- Holds a motor's speed controller on top of a drone's arm tube, from below.
- Datum: the tube's axis under the controller's middle; x along the tube, z up.
- Tube: carbon fibre, 50 mm outside. It must not be drilled for this.
- Controller: 0.26 kg, with its own saddle resting on the tube. Its ears are 66 mm long and 69 mm wide over both sides, with undersides at z = 26 and tops at z = 32. They have M3 clearance holes at x = ±25, y = ±30.5.
- A loose 3 mm pin crosses the tube along y at x = -25, z = 0, flush with its surface. It anchors a cord with 20 N, and this part must keep it from sliding out.
- Load: 36 m/s2 at full thrust makes 9 N; vibration matters more.
- Every gram at the arm counts. Spray and washing.
- Yearly need: 2,000.

The tube may not be drilled, so I clamp round it: a U-shaped strap below, the controller's saddle above, four M3 screws between. The strap's top is at z = 24, 2 mm under the ears. The screws therefore pull tube, strap and saddle tight instead of closing on a stop.

It is extruded in 6061-T6, with a bore of 50.1 mm and a 3.5 mm wall. Along each top edge runs a lug 8 mm wide, thick enough for blind M3 threads, with 6 mm engaged.

The load is only 9 N, so a full trough 66 mm long is more than needed. An arch 34 mm wide is milled through both sides up to z = 8. It takes off about 30 g and leaves two bands of 16 mm, joined by the lugs. The bands lie under the screws, where the clamping force is. One of them also covers x = -33 to -17, so both ends of the cord's pin are shut in without a clip.

The part in FreeCAD (millimetres):

```python
"""Controller strap."""

import math

import FreeCAD as App
import Part
from FreeCAD import Vector

PITCH = {3: 0.5, 4: 0.7, 5: 0.8, 6: 1, 10: 1, 16: 1.5}  # M10 and M16 are fine
BOTH = (1, -1)
TUBE_D = 50
TUBE_FIT = 0.1
STRAP_LENGTH, STRAP_T, STRAP_TOP, STRAP_LUG, STRAP_ARCH = 66, 3.5, 24, (26.5, 34.5, 12), (34, 8, 14)
STRAP_SCREWS = [(a * 25, b * 30.5) for a in BOTH for b in BOTH]


def outline(points):
    """A face through (x, y) or (x, y, corner radius)."""
    corners = [Vector(p[0], p[1], 0) for p in points]
    bends = []
    for i, point in enumerate(points):
        corner = corners[i]
        if len(point) == 2:
            bends.append([corner])
            continue
        radius = point[2]
        back = (corners[i - 1] - corner).normalize()
        ahead = (corners[(i + 1) % len(corners)] - corner).normalize()
        half = back.getAngle(ahead) / 2
        start = corner + back * (radius / math.tan(half))
        end = corner + ahead * (radius / math.tan(half))
        middle = corner + (back + ahead).normalize() * (radius / math.sin(half) - radius)
        bends.append([start, middle, end])
    edges = []
    for bend, following in zip(bends, [*bends[1:], bends[0]]):
        if len(bend) == 3:
            edges.append(Part.Arc(*bend).toShape())
        edges.append(Part.LineSegment(bend[-1], following[0]).toShape())
    return Part.Face(Part.Wire(edges))


def drill(at, d, depth):
    """A blind tapped hole's cutter; it ends in the drill's point, three pitches under its thread."""
    core, floor = d - PITCH[d], depth + 3 * PITCH[d]
    steps = [(0, -0.5), (d / 2, -0.5), (d / 2, depth), (core / 2, depth), (core / 2, floor), (0, floor + 0.3 * core)]
    steps.append(steps[0])
    section = Part.Face(Part.makePolygon([Vector(r, 0, -z) for r, z in steps]))
    return section.revolve(Vector(0, 0, 0), Vector(0, 0, 1), 360).translated(at)


STRAP_HOLES = [drill(Vector(x, y, STRAP_TOP), 3, 7) for x, y in STRAP_SCREWS]


def strap_body():
    inside, (lug_in, lug_out, lug_h) = (TUBE_D + TUBE_FIT) / 2, STRAP_LUG
    outside = inside + STRAP_T
    end = STRAP_LENGTH / 2
    wall = outline([(-end, -outside), (end, -outside), (end, -inside), (-end, -inside)])
    saddle = wall.revolve(Vector(0, 0, 0), Vector(1, 0, 0), 180)
    lugs = []
    for s in BOTH:
        lug = outline([(s * inside, 0), (s * outside, 0), (s * outside, 5, 3), (s * lug_out, STRAP_TOP - lug_h, 2), (s * lug_out, STRAP_TOP, 1), (s * lug_in, STRAP_TOP, 0.5), (s * inside, STRAP_TOP - lug_h)])
        # x along Y, y along Z
        lug.Placement = App.Placement(Vector(-end, 0, 0), App.Rotation(Vector(1, 1, 1), 120))
        lugs.append(lug.extrude(Vector(STRAP_LENGTH, 0, 0)))
    return saddle.multiFuse(lugs).removeSplitter()


def strap_arch():
    width, top, radius = STRAP_ARCH
    arch = outline([(-width / 2, -44), (width / 2, -44), (width / 2, top, radius), (-width / 2, top, radius)])
    arch.Placement = App.Placement(Vector(0, -40, 0), App.Rotation(Vector(1, 0, 0), 90))
    return arch.extrude(Vector(0, 80, 0))


part = strap_body().cut(strap_arch())
for hole in STRAP_HOLES:
    part = part.cut(hole)

result = part.removeSplitter()
Part.show(result)
```
